Two upright steel columns carry a lift for steel frames, with a ball screw between them. A crosspiece on top must hold the screw's upper end and carry the beam of a handling arm. Datum: the screw's axis, at the level of the column tops.

- Columns: 60 x 60 mm hollow section, x −28 to 32, y ±110 to ±170. The finished frame of columns and crosspiece can be machined as one.
- Screw: its end bearing, 26 mm outside and 8 wide, sits from 0 to 8 mm up. It guides sideways only. The shaft ends at 11 mm.
- Beam: its underside lies at 10 mm, with a recess over the shaft. Two M5 screws at x 2, y ±92 reach 9.5 mm below it.
- Load: the arm and its beam, estimated at 100 N.
- Room: the lift's back plate passes at x −54.
- Quantity: 20 a year.

This is a bridge with one precise hole. I laser-cut it from 10 mm S235, 60 x 340 mm, so that it welds to the steel columns, covers their open tops and brings the beam to its height. Its edge stays 26 mm clear of the moving back plate.

The bearing's seat is bored only after welding, in the same set-up as the other seats of the weldment. If it were finished first, the welding heat could pull it out of line with the screw. It is 0.015 mm under 26, for a press fit. The 8 mm bearing lies wholly within the plate.

The two M5 threads go right through, which gives the beam's screws their full 9.5 mm.

With all 100 N at mid-span, the section beside the bore sees 100 x 220 / 4 / (34 x 10² / 6) = 10 MPa. The plate's thickness therefore follows from the bearing and threads, not from the load. Paint goes on after welding.

CAD program (CadQuery, mm):

```python
"""Stock cap. The origin is the plate's lower corner, at x -28, y -170 from the screw's axis; z = 0 is the level of the column tops."""

import cadquery as cq

HOUSING_N7 = 0.015
END_BEARING_D = 26
STOCK_CAP = (60, 340, 10)
STOCK_SCREW_AT = (28, 170)
ARM_BEAM_SCREWS = [(30, 78), (30, 262)]
ARM_BEAM_SCREW_D = 5

result = (
    cq.Workplane("XY")
    .box(*STOCK_CAP, centered=False)
    .faces(">Z")
    .workplane(origin=(0, 0, STOCK_CAP[2]))
    .pushPoints([STOCK_SCREW_AT])
    .hole(END_BEARING_D - HOUSING_N7)
    .faces(">Z")
    .workplane(origin=(0, 0, STOCK_CAP[2]))
    .pushPoints(ARM_BEAM_SCREWS)
    .hole(ARM_BEAM_SCREW_D)
)
```
